Front end of an 80 mm servo motor: it bolts the motor to the machine and carries the front bearing. Distances run back from the mounting face.
- Machine: 80 mm square, four M6 cap screws (10 mm heads) on a 90 mm circle at 45°, pilot 70 h7 × 3 mm forward.
- Bearing 42 × 12 mm, from 3 to 15 mm, stopped at its rear on the outer ring only.
- The rotor goes in from the front with its bearings on; behind the front bearing it is 35 mm across at most.
- A retaining disc, 66.7 mm across, lies in front of the bearing with its back at 0.35 mm. Three M3 screws at radius 29 mm (90°, 210°, 330°) reach 7.4 mm.
- Tubular frame, bore 75 JS7, starts at 16 mm. Four M4 screws come through it at (−19.7, 35.2) and each quarter turn on; their tips reach 7 mm.
- The winding starts at 19 mm.
- Loads: 578 N across the bearing, 147 N inward, 207 N outward on the disc, 7.16 N m.
- 50,000 a year.

The bearing has to run true to the pilot, so face, pilot, recess and bearing seat are turned in one chucking. The rear spigot and its joint face are turned too. Apart from the holes, the rest can stay as cast, and 50,000 a year pays for a die in A380.

The flange is 8 mm thick. Behind it the corners are relieved to 39.7 mm from the axis or a little less, so the M6 heads clear by at least 0.3 mm. The 42 mm seat ends on a shoulder with a 37 mm hole, which touches only the outer ring and lets the 35 mm rotor through. A 67 mm recess, 0.5 mm deep behind the face, takes the disc.

At the back, six cored pockets leave a web of about 3.5 mm, three bosses for the M3 threads and three ribs between hub and rim. This keeps the walls even for casting and still ties the hub to the flange. A spigot 2.5 mm long centres the frame and stops 0.5 mm short of the winding. The M4 threads are 10.2 mm deep, of which the screws use 9 mm.

The part in build123d (millimetres):

```python
"""Front bracket."""

import math
from functools import cache
from build123d import *

SIDE = 80
BAND = 49  # the flat on each side, between the corner reliefs
RELIEF_R = 39.7  # floor of a relief from the axis; it clears an M6 cap head
RELIEF_FILLET = 5
EDGE_R = 1.5
FLANGE_T = 8
FLANGE_CORNER_R = 8
MOUNT_PCD = 90  # mounting face of the 80 mm servo frame: four M6 on 90, pilot 70 h7 x 3, shaft 16 h6 x 40
MOUNT_HOLE = 7
PILOT_D = 70
PILOT_H = 3
FRAME_Z = 16
STOCK = 0.5  # on cast faces that are machined
CAST_R = 0.8  # inside corners of die castings
LEAD_IN = 0.5
PITCH = {2: 0.4, 3: 0.5, 4: 0.7}
DRILL_POINT = 140
TIE = (19.7, 35.2)
COVER_SCREWS = [(TIE[0], TIE[1]), (-TIE[1], TIE[0]), (-TIE[0], -TIE[1]), (TIE[1], -TIE[0])]
BODY_SCREWS = [(-x, y) for x, y in COVER_SCREWS]
BODY_THREAD = 10.2
FRONT_BEARING = (20, 42, 12)  # 6004 C3
FRONT_BEARING_Z = 3
FRAME_FRONT_BORE = 75
RECESS_D = 67
RECESS_Z = 0.5
FRONT_SPIGOT_H = 2.5
SHOULDER_D = 37
FRONT_HUB = (49, 17)  # diameter, end
POCKET_D = 71
RETAINER_SCREW_R = 29
RETAINER_THREAD = 8.2
BASE = (Align.CENTER, Align.CENTER, Align.MIN)
TOP = (Align.CENTER, Align.CENTER, Align.MAX)


def slope(degrees):
    return math.tan(math.radians(degrees))


def polar(r, degrees):
    return r * math.cos(math.radians(degrees)), r * math.sin(math.radians(degrees))


def turned(section):
    """A section as a solid of revolution about z; a third number rounds that corner."""
    with BuildPart() as body:
        with BuildSketch(Plane.XZ) as sketch:
            Polygon(*[corner[:2] for corner in section], align=None)
            for r, z, radius in (corner for corner in section if len(corner) == 3):
                fillet(sketch.vertices().sort_by_distance((r, z, 0))[0], radius)
        revolve(axis=Axis.Z)
    return body.part


def drill_depth(d, thread):
    """How deep the full tap drill goes for so much thread."""
    return thread + 2 * PITCH[d]


def tapped(d, thread):
    """A blind tapped hole that goes down from z = 0."""
    r, deep = (d - PITCH[d]) / 2, drill_depth(d, thread)
    return turned([(0, 0), (d / 2, 0), (d / 2, -thread), (r, -thread), (r, -deep), (0, -deep - r / slope(DRILL_POINT / 2))])


def cored(sketch, depth, draft, floor_r):
    """What a core of this outline takes out: drafted, and rounded at its floor."""
    with BuildPart() as pockets:
        extrude(sketch, amount=depth, taper=draft)
        fillet(pockets.edges().group_by(Axis.Z)[-1 if depth > 0 else 0], floor_r)
    return pockets.part


def body_outline(side=SIDE):
    """The square with four relieved corners that the bracket shares with the frame."""
    inset = (SIDE - side) / 2
    flat, band = side / 2, BAND / 2 - inset
    knee = (RELIEF_R - inset) * math.sqrt(2) - band
    corner = [(flat, band), (knee, band), (band, knee), (band, flat)]
    with BuildSketch() as outline:
        Polygon(*[p for c, s in ((1, 0), (0, 1), (-1, 0), (0, -1)) for p in [(c * x - s * y, s * x + c * y) for x, y in corner]], align=None)
        by_reach = outline.vertices().sort_by_distance((0, 0, 0))
        fillet(by_reach[:8], RELIEF_FILLET + inset)
        fillet(outline.vertices().sort_by_distance((0, 0, 0))[-8:], EDGE_R - inset)
    return outline.sketch


FRONT_FACE_CUT = [(PILOT_D / 2, 0), (PILOT_D / 2, 0.4 - PILOT_H), (PILOT_D / 2 - 0.4, -PILOT_H), (RECESS_D / 2 + 0.3, -PILOT_H)]
FRONT_BORE_CUT = [(RECESS_D / 2 + 0.3, -PILOT_H), (RECESS_D / 2, 0.3 - PILOT_H), (RECESS_D / 2, RECESS_Z), (FRONT_BEARING[1] / 2 + LEAD_IN, RECESS_Z),
                  (FRONT_BEARING[1] / 2, RECESS_Z + LEAD_IN), (FRONT_BEARING[1] / 2, FRONT_BEARING_Z + FRONT_BEARING[2]),
                  (SHOULDER_D / 2, FRONT_BEARING_Z + FRONT_BEARING[2]), (SHOULDER_D / 2, FRONT_HUB[1] + 0.5)]
FRONT_SPIGOT_R = FRAME_FRONT_BORE / 2  # a transition fit in the frame: its play comes as the frame is shrunk on the stator, which widens the frame's ends
FRONT_SPIGOT_CUT = [(FRONT_SPIGOT_R, FRAME_Z), (FRONT_SPIGOT_R, FRAME_Z + FRONT_SPIGOT_H - LEAD_IN), (FRONT_SPIGOT_R - LEAD_IN, FRAME_Z + FRONT_SPIGOT_H), (POCKET_D / 2 - 1, FRAME_Z + FRONT_SPIGOT_H)]
RETAINER_SCREWS = [polar(RETAINER_SCREW_R, a) for a in (90, 210, 330)]
MOUNT_HOLES = [polar(MOUNT_PCD / 2, a) for a in (45, 135, 225, 315)]


@cache
def front_bracket_casting():
    web, top = 4, FRAME_Z + FRONT_SPIGOT_H + STOCK
    hub_r, pocket_r = FRONT_HUB[0] / 2, POCKET_D / 2
    with BuildPart() as casting:
        with BuildSketch(Plane.XY.offset(-STOCK)):
            RectangleRounded(SIDE, SIDE, FLANGE_CORNER_R)
        extrude(amount=FLANGE_T + STOCK, taper=1)
        extrude(Pos(0, 0, -STOCK) * body_outline(), amount=FRAME_Z + 2 * STOCK, taper=1)
        add(turned([(0, -PILOT_H - STOCK), (PILOT_D / 2 + 0.4, -PILOT_H - STOCK), (PILOT_D / 2 + 0.6, -STOCK), (FRONT_SPIGOT_R + 0.6, -STOCK),
                    (FRONT_SPIGOT_R + 0.6, FRAME_Z + STOCK), (FRONT_SPIGOT_R + 0.4, top), (0, top)]))  # pilot and spigot
        add(turned([(0, -PILOT_H - STOCK), (RECESS_D / 2 - 0.4, -PILOT_H - STOCK), (RECESS_D / 2 - 0.6, 0, CAST_R), (FRONT_BEARING[1] / 2 - 0.3, 0),
                    (FRONT_BEARING[1] / 2 - 0.8, FRONT_BEARING_Z + FRONT_BEARING[2] - STOCK, CAST_R), (SHOULDER_D / 2 - 0.4, FRONT_BEARING_Z + FRONT_BEARING[2] - STOCK),
                    (SHOULDER_D / 2 - 0.6, FRONT_HUB[1]), (pocket_r - 0.1, FRONT_HUB[1]), (pocket_r, top), (0, top)]), mode=Mode.SUBTRACT)  # cored recess and seat
        with BuildSketch(Plane.XY.offset(FRONT_HUB[1]), mode=Mode.PRIVATE) as pockets:  # six pockets leave three screw bosses and three ribs
            Circle(pocket_r - 0.1)
            Circle(hub_r, mode=Mode.SUBTRACT)
            with PolarLocations(RETAINER_SCREW_R + 1, 3, 90):
                Rectangle(14, 6, mode=Mode.SUBTRACT)
            with PolarLocations(RETAINER_SCREW_R + 1, 3, 30):
                Rectangle(14, 2.2, mode=Mode.SUBTRACT)
            fillet(pockets.vertices(), 2)
        add(cored(pockets.sketch, web - FRONT_HUB[1], 2.5, 1), mode=Mode.SUBTRACT)
        with Locations(*[(x, y, -STOCK) for x, y in MOUNT_HOLES]):
            Cone(MOUNT_HOLE / 2 - 0.8, MOUNT_HOLE / 2 - 0.3, FLANGE_T + STOCK, align=BASE, mode=Mode.SUBTRACT)
        with Locations(*[(x, y, FRAME_Z + STOCK) for x, y in COVER_SCREWS]):  # cores out the thick corners
            Cone(1.5, 2, 12, align=TOP, mode=Mode.SUBTRACT)
        with Locations(*[(x, y, FRAME_Z + STOCK) for x, y in BODY_SCREWS]):  # cored leads for the tap drill
            Cone(1.1, 1.45, 11.8, align=TOP, mode=Mode.SUBTRACT)
    return casting.part


with BuildPart() as bracket:
    add(front_bracket_casting())
    add(turned([(SIDE, -5), (SIDE, 0), *FRONT_FACE_CUT[:-1], *FRONT_BORE_CUT, (0, FRONT_BORE_CUT[-1][1]), (0, -5)]), mode=Mode.SUBTRACT)
    add(turned([(SIDE, 22), (SIDE, FRAME_Z), *FRONT_SPIGOT_CUT, (FRONT_SPIGOT_CUT[-1][0], 22)]), mode=Mode.SUBTRACT)
    with Locations(*MOUNT_HOLES):
        Cylinder(MOUNT_HOLE / 2, FLANGE_T, align=BASE, mode=Mode.SUBTRACT)
    with Locations(*[Location((x, y, RECESS_Z), (180, 0, 0)) for x, y in RETAINER_SCREWS]):
        add(tapped(3, RETAINER_THREAD), mode=Mode.SUBTRACT)
    with Locations(*[(x, y, FRAME_Z) for x, y in BODY_SCREWS]):
        add(tapped(4, BODY_THREAD), mode=Mode.SUBTRACT)

result = bracket.part
```
